Please design the cup that holds the melt in an electron-beam evaporation source and keeps it off the water-cooled copper hearth.

Take the centre of the pocket floor as datum. The pocket is 22.3 mm across at the floor and opens at 15° a side to 32.5 mm at 19.1 mm height. Its bottom corner is slightly rounded. The cup must rest on the floor, be centred by the cone, stand at most 0.2 mm above the pocket's top when cold and lift out without locking.

It holds up to 5 cm³ of molten silicon or hot chromium, or 4 cm³ of molten aluminium, filling at most 80% of the cavity, or 70% with aluminium. Design for 1,600 °C, 1e-6 mbar and 2 kW from a 10 kV beam, whose current returns through the cup to the copper. No melt may seep through. Impurities must stay below 10 ppm. We need 1,000 a year.

The charge needs 5 / 0.8 = 6.25 cm³ inside a fixed cone, so the inner wall runs parallel to the outer one. With 2.4 mm of wall and floor the cavity is 7.1 cm³; at 3 mm it would be 6.2 cm³, just too small.

Purified graphite conducts the beam current and stands 1,600 °C in vacuum. It is porous, so a 0.01 mm carbon skin seals every face after turning.

The cone is held to +0/−0.1 mm on diameter. Any oversize would hang the base above the pocket floor. A 0.5 mm radius on the base edge clears the pocket's corner.

Graphite chips, so the rim is rounded: 0.6 mm outside and 0.2 mm inside. The floor corner is 0.4 mm, within reach of a common tool nose. The drill leaves a mark 0.8 mm across in the floor.

At 1,000 a year a pressing die would not pay, and a round cup turns readily from rod.

The part in FreeCAD (millimetres):

```python
"""Liner."""

from math import cos, radians, tan
import FreeCAD as App
import Part
from FreeCAD import Vector

TOP_D = 32.5
HEIGHT = 19.1
TAPER = 15  # a side: steep enough to centre the cup, too open to lock
WALL = 2.4
FLOOR = 2.4  # as thick as the wall, flat underneath
RIM_R = 0.6  # outer edge of the rim
LIP_R = 0.2  # inner edge of the rim, eased against chipping
CORNER_R = 0.4  # floor to wall
BASE_R = 0.5  # clears the corner of the pocket
MARK_D = 0.8  # the drill point's trace in the middle of the floor
POINT_ANGLE = 140  # sets the depth of that trace
SLOPE = tan(radians(TAPER))
BASE_D = TOP_D - 2 * HEIGHT * SLOPE
MOUTH_D = TOP_D - 2 * WALL / cos(radians(TAPER))
FLOOR_D = MOUTH_D - 2 * (HEIGHT - FLOOR) * SLOPE
MARK_DEPTH = MARK_D / 2 / tan(radians(POINT_ANGLE / 2))

base, rim = (BASE_D / 2, 0), (TOP_D / 2, HEIGHT)
lip, corner = (MOUTH_D / 2, HEIGHT), (FLOOR_D / 2, FLOOR)


def circles_at(shape, point):
    """Circular edges around Z through a point (radius, height)."""
    return [
        e for e in shape.Edges
        if isinstance(e.Curve, Part.Circle)
        and abs(e.Curve.Radius - point[0]) < 1e-4
        and abs(e.Curve.Center.z - point[1]) < 1e-4
    ]


# Cup, with its edges rounded
liner = Part.makeCone(BASE_D / 2, TOP_D / 2, HEIGHT)
liner = liner.cut(Part.makeCone(FLOOR_D / 2, MOUTH_D / 2, HEIGHT - FLOOR, Vector(0, 0, FLOOR)))
for point, radius in ((base, BASE_R), (rim, RIM_R), (lip, LIP_R), (corner, CORNER_R)):
    liner = liner.makeFillet(radius, circles_at(liner, point))

# Centre mark
liner = liner.cut(Part.makeCone(0, MARK_D / 2, MARK_DEPTH, Vector(0, 0, FLOOR - MARK_DEPTH)))

result = liner
Part.show(result)
```
